A pinion turns under a moving carriage and rolls along a rack. This guard travels with the carriage and keeps fingers from being drawn in between them. Datum: the pinion's axis at the carriage's flat underside.

- Pinion: 39 mm across, reaching 28 mm down; it is lifted out upwards through a 56 mm opening in the carriage
- The beam's top is 30 mm below the datum
- A rail runs 24 to 44 mm in front of the axis, 17.5 mm high; the rack's teeth begin 16.5 mm behind it
- Bearing blocks on the rail start 61 mm to either side
- A second such rail, with its blocks at the same distances, runs 64 to 84 mm behind the axis
- Two M4 threads in the carriage, 54 mm in front and 40 mm to either side
- Speed 1.1 m/s; nothing may rub
- 200 a year

Fingers can reach the mesh along the open channel between rail and rack, from either side. So the guard is a U: two legs, 116 mm apart over their outsides, hang down across that channel and shut it.

Each leg is 27 mm deep and 33 mm wide. That leaves 3 mm over the beam, 6 mm to the rail and 1.5 mm to the rack's teeth, and the legs end 3 mm short of the bearing blocks. A flat tongue, 116 mm wide, runs forward over the rail to the two screws; beside the legs' bends it narrows to 100 mm.

The 56 mm opening repeats the carriage's, so the pinion still lifts out with the guard in place. Behind it 18 mm of sheet remain.

Steel DC01 of 2 mm is laser-cut, bent four times and zinc-plated. Between tongue and rail a gap of 10.5 mm remains, and alone it would let a finger through to the mesh: ISO 13857 asks for 100 mm behind a slot of that height, and from the rail's front edge to the rack's teeth there are only 44 + 16.5 = 60.5 mm. So the tongue's front edge is bent down in front of the beam, whose face lies 55 mm in front of the axis. This lip is 40 mm deep, ends 10 mm below the beam's top and leaves 62 - 55 = 7 mm. Behind a slot of that width 20 mm are asked for, and the pinion is 62 - 19.5 = 42.5 mm away.

There is a way in from behind, too. Over the rear rail 12.5 mm stay open, 84 - 16.5 = 67.5 mm from the teeth, where 120 mm are asked for. So the sheet runs back over the rack, 5 mm above its screw heads, and a second lip, 27 mm deep, hangs between rack and rear rail. It leaves 3 mm over the beam, and 3.5 mm to the dowels behind the rack.

Both lips are 116 mm wide. Between their ends and the corners of the bearing blocks no more than 7.5 mm stay open, over 50 mm from the pinion, where again 20 mm are asked for.

The model, in build123d:

```python
"""Finger guard. Its legs close the channel between front rail and rack on both sides of the pinion; its lips close the ways in over the two rails.

The origin lies at the carriage's underside, 20 mm behind the pinion's axis; y points back and z up.
"""

from build123d import *

RIGHT = (1, 0, 0)
BACK = (0, 1, 0)
UP = (0, 0, 1)
DOWN = (0, 0, -1)
SIDES = (-1, 1)
CLEAR = {3: 3.4, 4: 4.5, 5: 5.5, 6: 6.6, 8: 9, 10: 10.5}
TRAY_SHEET = 2
MODULE = 1.5
PINION_TEETH = 24
RACK_Y = -2
PINION_R = MODULE * PINION_TEETH / 2
CARRIAGE_FRONT = -85
MOTOR_Y = RACK_Y - PINION_R
PILOT_D = 50
FINGER_HOLES = [(40 * s, -74) for s in SIDES]


def facing(point, way, x=None):
    """The place at a point whose z points along way."""
    return Plane(Vector(point), x_dir=x, z_dir=way).location


def slab(x0, x1, y0, y1, z0, z1, mode=Mode.ADD):
    with Locations(((x0 + x1) / 2, (y0 + y1) / 2, (z0 + z1) / 2)):
        Box(abs(x1 - x0), abs(y1 - y0), abs(z1 - z0), mode=mode)


def rounds(points, way, d, length, mode=Mode.ADD):
    with Locations(*[facing(point, way) for point in points]):
        Cylinder(d / 2, length, align=(Align.CENTER, Align.CENTER, Align.MIN), mode=mode)


def outline(corners, plane=Plane.XY):
    """A polygon on a plane; a corner's third number is its radius."""
    with BuildSketch() as sketch:
        area = sum(a[0] * b[1] - a[1] * b[0] for a, b in zip(corners, corners[1:] + corners[:1]))
        Polygon(*[c[:2] for c in (corners if area > 0 else corners[::-1])], align=None)
        for u, v, radius in (c for c in corners if len(c) == 3):
            fillet(sketch.vertices().sort_by_distance((u, v, 0))[0], radius)
    return plane * sketch.sketch


def prism(corners, axis, start, end, mode=Mode.ADD):
    """An outline drawn along x (corners are y, z), y (x, z) or z (x, y)."""
    plane, way = {"x": (Plane.YZ.offset(start), RIGHT), "y": (Plane.XZ.offset(-start), BACK), "z": (Plane.XY.offset(start), UP)}[axis]
    extrude(outline(corners, plane), end - start, dir=way, mode=mode)


def folded(path, t):
    """The section of a sheet that lies to the left of a path, bent at an inside radius of t."""
    ways = [(Vector(*b) - Vector(*a)).normalized() for a, b in zip(path, path[1:])]
    near, far = [], []
    for point, before, after in zip(path, ways[:1] + ways, ways + ways[-1:]):
        other = Vector(*point) + Vector(UP).cross(before + after) * (t / (1 + before.dot(after)))
        turn = before.cross(after).Z
        radii = ((), ()) if abs(turn) < 1e-6 else ((2 * t,), (t,)) if turn > 0 else ((t,), (2 * t,))
        near.append((*point, *radii[0]))
        far.append((other.X, other.Y, *radii[1]))
    return near + far[::-1]


def pierce(points, way, d, depth):
    """Holes that are cut with the outline."""
    rounds(points, way, d, depth, Mode.SUBTRACT)


with BuildPart() as p:
    prism(folded([(58, -27), (58, 0), (-58, 0), (-58, -27)], TRAY_SHEET), "y", -38, -5)
    slab(-50, 50, -44, 0, -TRAY_SHEET, 0)  # narrower, to clear the legs' bends
    prism(folded([(-44, 0), (CARRIAGE_FRONT + 1, 0), (CARRIAGE_FRONT + 1, -40)], TRAY_SHEET), "x", -58, 58)  # tongue, and lip in front of the beam
    prism(folded([(26, -27), (26, 0), (0, 0)], TRAY_SHEET), "x", -58, 58)  # over the rack, and lip behind it
    pierce([(0, MOTOR_Y, 0)], DOWN, PILOT_D + 6, TRAY_SHEET)
    pierce([(x, y, 0) for x, y in FINGER_HOLES], DOWN, CLEAR[4], TRAY_SHEET)

result = p.part
```
